Strip that closes one stator slot of an electric motor and keeps the wires out of the air gap.

- The slot opens to the bore through a mouth 2.5 mm wide.
- A paper liner lies inside the slot, with its lips folded in under the tooth tips up to the mouth's edges. Datum: the inner face of these lips. There the lined slot is 5.55 mm wide, and each side opens outward by 5 degrees.
- The wires press on the strip from behind. It may take up to 2 mm of the slot's depth.
- Creepage from wire to iron, round the strip and along the lip: at least 3 mm.
- The core is 225 mm long, and the liner stands out at least 3 mm at each end.
- It slides in endways after winding and is then soaked in resin. Wires run at up to 140 °C.
- 72,000 a year.

The creepage sets the thickness. A path from the wires runs down the strip's flank and then along the lip to the mouth. The lip gives (5.55 - 2.5) / 2 = 1.5, so a flank of 1.7 makes 3.2 in all. A 1.2 strip would give only 2.7.

The section is a plain trapezium, 5.55 wide at the lips and 5.85 at the wires. It fills the lined slot, so it cannot tip or fall through the mouth. The length is 231, which covers the wires for 3 mm past the core at both ends.

PPS with 40% glass stands the 140 °C with a wide margin, does not conduct, and is stiff enough to be pushed in over this length. One constant section suits an extruded profile sawn to length, so a cut is the only work on each piece.

The part in FreeCAD (millimetres):

```python
"""Slot wedge.

X points away from the motor's axis and starts in the middle of the thickness: the inner face of the liner's lips is at x = -0.85.
Z runs along the slot from one end of the wedge.
"""

import FreeCAD as App
import Part
from FreeCAD import Vector
from math import radians, tan

CORE_L = 225
SLOTS = 36
TOOTH_W = 3
SLOT_FROM = 52
LINER_T, CUFF, WEDGE_T = 0.3, 3, 1.7  # the liner laps the wedge: 3.2 of creepage from wire to iron
COIL_FROM = SLOT_FROM + LINER_T + WEDGE_T


def lean(height, angle):
    return height * tan(radians(angle))


def slot_side(r):
    """Half the slot's width at a radius: the teeth are parallel."""
    return lean(r, 180 / SLOTS) - TOOTH_W / 2


def wedge_corners():
    """The wedge fills the liner from its folded lips to the wires."""
    foot, back = slot_side(SLOT_FROM + LINER_T) - LINER_T, slot_side(COIL_FROM) - LINER_T
    return [(-WEDGE_T / 2, -foot), (WEDGE_T / 2, -back), (WEDGE_T / 2, back), (-WEDGE_T / 2, foot)]


corners = [Vector(x, y, 0) for x, y in wedge_corners()]
profile = Part.Face(Part.makePolygon([*corners, corners[0]]))
wedge = profile.extrude(Vector(0, 0, CORE_L + 2 * CUFF))

result = wedge
Part.show(result)
```
